A robot's track runs back over the top of its front frame on two small wheels. This plate holds their outboard ends; a matching plate holds the inboard ends, 44 mm away.

All positions in mm from the robot's middle (forward) and the ground (up):
- Bracket: M3 at (284.5, 366) and (315.5, 366); its base ends at height 357.
- Crown wheel axle, M3, at (356, 396).
- Shoulder wheel axle, M3, at (557, 383). It must slide 7.5 mm outward at 60° above forward, to tension the track.
- Spacers to the inboard plate, M3: (420, 396) and (488, 392).
- Track motor, 36 across, at (592.6, 342.1); it passes outboard here and slides 1.5 mm each way along a line 42° below forward.
- Motor guard, M3: (573.9, 361.7) and (580.6, 369.1).
- The track's inner face passes 20 mm from both wheel axes.
- The track presses the shoulder wheel inward with 125 N, half of it on this plate.

Build rate: four a year.

This is a slim arm held at one end. Half of 125 N at the shoulder wheel, 207 mm from the narrow part of the arm, gives 13 N m. A section 24 mm deep and 2 mm thick has 192 mm³, so it sees about 68 MPa. That is light work for 7075-T6.

The arm follows the line through both axles. Its lower edge runs 13 mm below that line; its top edge is 11 mm above it at the rear and 12 at the front. The top edge stays well inside the 20 mm left by the track. At the rear a short neck turns down to the bracket and stops 0.2 mm short of its base.

At the front the plate ends in a straight edge 20 mm from the motor's axis: 18 for the motor, 1.5 for its travel and 0.5 clear. The two guard holes sit just behind that edge.

The shoulder axle has a 3.2 mm slot, 7.5 mm between end centres, at 60°. The seven other holes are 3.2 mm. The blank is laser-cut.

CAD program (OpenSCAD, mm):

```openscad
// Upper outer cheek.

$fn = 96;
eps = 0.01;

ROTOR_Y = 300;
UPPER_Z = 349;  // the upper cross tube
PLATE_T = 6;
BRACKET_T = 5;
BRACKET_SCREW_Y = 15.5;
BRACKET_SCREW_Z = 14;

NOSE = [651, 264];
SHOULDER = [557, 383];
CROWN = [356, 396];
SHOULDER_SLOT = [0, 7.5, 60];  // start, end, direction
CHEEK_T = 2;
CHEEK_HOLE = 3.2;
SPACERS = [[420, 396], [488, 392]];
NECK_SCREWS = [for (k = [-1, 1]) [ROTOR_Y + k * BRACKET_SCREW_Y, UPPER_Z + PLATE_T / 2 + BRACKET_SCREW_Z]];
NECK_FOOT = UPPER_Z + PLATE_T / 2 + BRACKET_T + 0.2;

// the top arm, about its axles
ARM_SLOPE = (SHOULDER[1] - CROWN[1]) / (SHOULDER[0] - CROWN[0]);
ARM_ABOVE = 11;
ARM_BELOW = 13;

T5_PITCH = 5;
GT3_PITCH = 3;
MOTOR_TEETH = 12;
PULLEY_TEETH = 30;
PINION_TEETH = 15;
DRUM_TEETH = 60;
FIRST_STAGE = [T5_PITCH, PULLEY_TEETH, MOTOR_TEETH, 37];  // teeth of both pulleys and of the belt
SECOND_STAGE = [GT3_PITCH, DRUM_TEETH, PINION_TEETH, 81];
LAY_ANGLE = 120;    // from the sprocket to the lay shaft
DRIVE_ANGLE = 138;  // and from there to the motor
GAP_HALF = 20;      // the outboard cheek is open here for the motor
GUARD_SPAN = 23;
GUARD_LEG = 8;
GUARD_INSERTS = [for (n = [2, 12]) [-(GUARD_SPAN + GUARD_LEG / 2), n]];

function polar(centre, radius, degrees) = centre + radius * [cos(degrees), sin(degrees)];

// Points of the arc that rounds corner p between its neighbours a and b.
function corner_arc(a, p, b, radius) =
    let (
        u = (a - p) / norm(a - p),
        v = (b - p) / norm(b - p),
        half = acos(u * v) / 2,
        centre = p + (u + v) / norm(u + v) * radius / sin(half),
        first = p + u * radius / tan(half) - centre,
        start = atan2(first[1], first[0]),
        sweep = (u[0] * v[1] - u[1] * v[0] < 0 ? 1 : -1) * (180 - 2 * half),
        steps = max(2, ceil(abs(sweep) * $fn / 360))
    )
    [for (i = [0 : steps]) polar(centre, radius, start + sweep * i / steps)];

// A polygon through [x, y, radius of that corner].
module rounded(corners) {
    n = len(corners);
    points = [for (c = corners) [c[0], c[1]]];
    polygon([
        for (i = [0 : n - 1])
            each corner_arc(points[(i + n - 1) % n], points[i], points[(i + 1) % n], corners[i][2])
    ]);
}

// Centre distance of a belt from a large pulley to a pinion.
function belt_centres(stage) =
    settle_centres(stage[0] * stage[1] / (2 * PI), stage[0] * stage[2] / (2 * PI),
                   stage[0] * stage[3], stage[0] * stage[3] / 4, 20);

function settle_centres(r1, r2, length, centres, rounds) =
    rounds == 0 ? centres :
    let (slant = asin((r1 - r2) / centres))
    settle_centres(r1, r2, length,
                   (length - r1 * PI * (1 + slant / 90) - r2 * PI * (1 - slant / 90)) / 2 / cos(slant),
                   rounds - 1);

LAY = polar(NOSE, belt_centres(SECOND_STAGE), LAY_ANGLE);
LAY_E = belt_centres(FIRST_STAGE);
DRIVE = polar(LAY, LAY_E, DRIVE_ANGLE);

// A point of the front frame: e from the motor toward the lay shaft, n toward the track.
function by_drive(e, n) = polar(polar(DRIVE, -e, DRIVE_ANGLE), n, DRIVE_ANGLE - 90);

function on_arm(u, above) = [u, CROWN[1] + ARM_SLOPE * (u - CROWN[0]) + above];

module holes(points, d) {
    for (p = points)
        translate(p) circle(d = d);
}

TOP_ARM = [
    [each on_arm(571, ARM_ABOVE + 1), 12],
    [each on_arm(338, ARM_ABOVE), 20],
    [278, 372, 5],
    [278, NECK_FOOT, 2],
    [322, NECK_FOOT, 3],
    [each on_arm(350, -ARM_BELOW), 14],
    [each on_arm(554, -ARM_BELOW), 10]
];
CHEEK_HOLES = [each SPACERS, each NECK_SCREWS, CROWN];

module tension_slot(axle, start, end, direction, width = CHEEK_HOLE) {
    hull()
        for (r = [start, end])
            translate(polar(axle, r, direction)) circle(d = width);
}

module outline() {
    rounded([
        [each by_drive(-GAP_HALF, 20), 2],
        each TOP_ARM,
        [each by_drive(-GAP_HALF, -8), 2]
    ]);
}

difference() {
    linear_extrude(height = CHEEK_T) outline();
    translate([0, 0, -eps])
        linear_extrude(height = CHEEK_T + 2 * eps) {
            holes([each CHEEK_HOLES, for (g = GUARD_INSERTS) by_drive(g[0], g[1])], CHEEK_HOLE);
            tension_slot(SHOULDER, SHOULDER_SLOT[0], SHOULDER_SLOT[1], SHOULDER_SLOT[2]);
        }
}
```
